At each corner of a five-tonne vibrating screen, a stub on the side wall rests in a clamped spring seat. Please design the stub.

Measure from the wall's outer face. Two saddles, bored 133 mm and 31.75 mm wide, grip it with their middles at 185 and 295 mm. Between them, at 240 mm, a 20 mm peg reaches about 12 mm into its underside and fixes the seat's angle and position. A 9.53 mm plate with a 133 mm eye steadies the stub from 30 mm out. A 7.94 mm disc closes its outer end.

The worst load comes when the screen coasts to a stop: 22 kN, centred at 240 mm. In running, the springs add only about 1.4 kN either way. The finished wall goes through a stress-relief furnace with the stub in place. It then works outdoors in rain and dust. We need 160 a year.

A round stub fits the bored saddles, so I start from thick S355 tube and turn the outside to 132.7 mm. That leaves 0.3 mm for paint in the 133 mm saddles.

The wall is 14 mm thick. At the root the bending moment is 22 kN x 240 mm = 5.3 kN m. Over a section modulus of 140,500 mm³ that is 38 MPa, low for a load that mostly stands still.

The length is 327 mm, or 335 mm with the end disc. The outer saddle ends at 311 mm, so it bears on full tube.

A 21 mm hole through the underside takes the peg. It lies midway between the saddles, where the moment is only 11 kN x 55 mm = 0.6 kN m. The same hole lets hot air out in the furnace, since the wall and the disc close both ends. It goes through one side only, so the top of the tube stays whole.

The part in CadQuery (millimetres):

```python
"""Trunnion."""

import cadquery as cq

TRUNNION_D, TRUNNION_OUT, TRUNNION_CAP_T = 133, 335, 7.94  # takes a spring seat
TRUNNION_L = round(TRUNNION_OUT - TRUNNION_CAP_T)
TRUNNION_WALL, TRUNNION_PLAY = 14, 0.3  # turned to fit its seat, with room for the paint
SEAT_AT, PEG_HOLE = 240, 21  # the seat's peg enters the trunnion's underside, this far from the wall


def peg_hole():
    """It also lets the air out of the trunnion in the furnace."""
    return (
        cq.Workplane("XZ", origin=(0, -TRUNNION_D / 2, SEAT_AT))
        .circle(PEG_HOLE / 2)
        .extrude(-2 * TRUNNION_WALL)
    )


def tube(d, wall, length):
    return cq.Workplane("XY").circle(d / 2).circle(d / 2 - wall).extrude(length)


result = tube(TRUNNION_D - TRUNNION_PLAY, TRUNNION_WALL, TRUNNION_L).cut(peg_hole())
```
